Four tie bars hold a 1,200 kN moulding machine's clamp together. We need the nut that anchors each bar behind the fixed platen.

The bar has an M64 x 4 thread and stands 80 mm out of the platen's back face, through a 64.2 mm hole in ductile iron. Each nut carries 300 kN at full clamping force and at least 190 kN between cycles, three shifts a day.

At assembly a hydraulic tensioner sits over the bar's end and stretches it. Meanwhile the fitter runs the nut down against the platen, so he can reach only its side. Afterwards a retaining plate with a 66 mm hole goes over the bar's end and bears on the nut. Its two M10 screws pass the nut at opposite corners of a 96 mm square.

Quantity: 6,000 a year.

At 300 kN the nut must not crush the iron under it or strip its own thread. It is a round nut turned from C45, 110 mm in diameter and 70 mm high.

With its 3 mm chamfer it bears on the platen between 104 and 64.2 mm, which is 5,260 mm², so the iron sees 300,000 / 5,260 = 57 MPa. The M64 x 4 thread has 17.5 turns of about 420 mm² each, so its flanks see 41 MPa.

The height leaves 10 mm of bar standing out, which centres the retaining plate. The diameter leaves about 8 mm to the plate's screws.

A hexagon isn't needed, because the tensioner does the stretching and the nut is only run down. Four radial holes, 12 mm in diameter and 12 mm deep, take a pin spanner from the side while the tensioner covers the end. They stop 11 mm short of the thread.

CAD program (build123d, mm):

```python
"""Front nut."""

from types import SimpleNamespace as Sizes
from build123d import *

TIE_BAR = Sizes(d=70, pitch=480, neck=64, lead=4, nose=80, thread_from=1410, end=1830)
FRONT_NUT = Sizes(d=110, h=70)
ADD, CUT = Mode.ADD, Mode.SUBTRACT
CENTRE = ((0, 0),)


def extent(span):
    return span[-1] - span[0]


def middle(span):
    return (span[0] + span[-1]) / 2


def outline(points, radius=0):
    """A closed sketch; a third number on a point is that corner's radius."""
    with BuildSketch() as sketch:
        Polygon(*[p[:2] for p in points], align=None)
        for p in points:
            if r := p[2] if len(p) > 2 else radius:
                fillet(sketch.vertices().sort_by_distance((*p[:2], 0))[0], r)
    return sketch.sketch


def turned(profile, along="z", mode=ADD):
    """Revolves a half section, given as (radius, height)."""
    plane, axis = {"z": (Plane.XZ, Axis.Z), "x": (Plane.YX, Axis.X), "y": (Plane.XY, Axis.Y)}[along]
    revolve(plane.location * outline(profile), axis, mode=mode)


def stepped(start, *steps, hole=0, edge=1):
    """A shaft or sleeve along z from its steps (diameter, end), chamfered at both ends."""
    points, z = [], start
    for d, end in steps:
        points += [(d / 2, z), (d / 2, end)]
        z = end
    first, last = points[0][0], points[-1][0]
    turned([(hole / 2, start), (first - edge, start), (first, start + edge), *points[1:-1], (last, z - edge), (last - edge, z), (hole / 2, z)])


def seat(origin, out, x_dir):
    return Plane(origin, x_dir, out).location


def ahead(x, y=0, z=0):
    return seat((x, y, z), (1, 0, 0), (0, 1, 0))


def spread(seats, points=CENTRE, z=0):
    return [s * Pos(*p, z) for s in seats for p in points]


def drill(places, d, span):
    with Locations(*spread(places, z=middle(span))):
        Cylinder(d / 2, extent(span), mode=CUT)


with BuildPart() as nut:
    stepped(0, (FRONT_NUT.d, FRONT_NUT.h), hole=TIE_BAR.neck, edge=3)
    drill([Rot(0, 0, 90 * k) * ahead(FRONT_NUT.d / 2, 0, FRONT_NUT.h / 2) for k in range(4)], 12, (-12, 0))  # for a pin spanner

result = nut.part
```
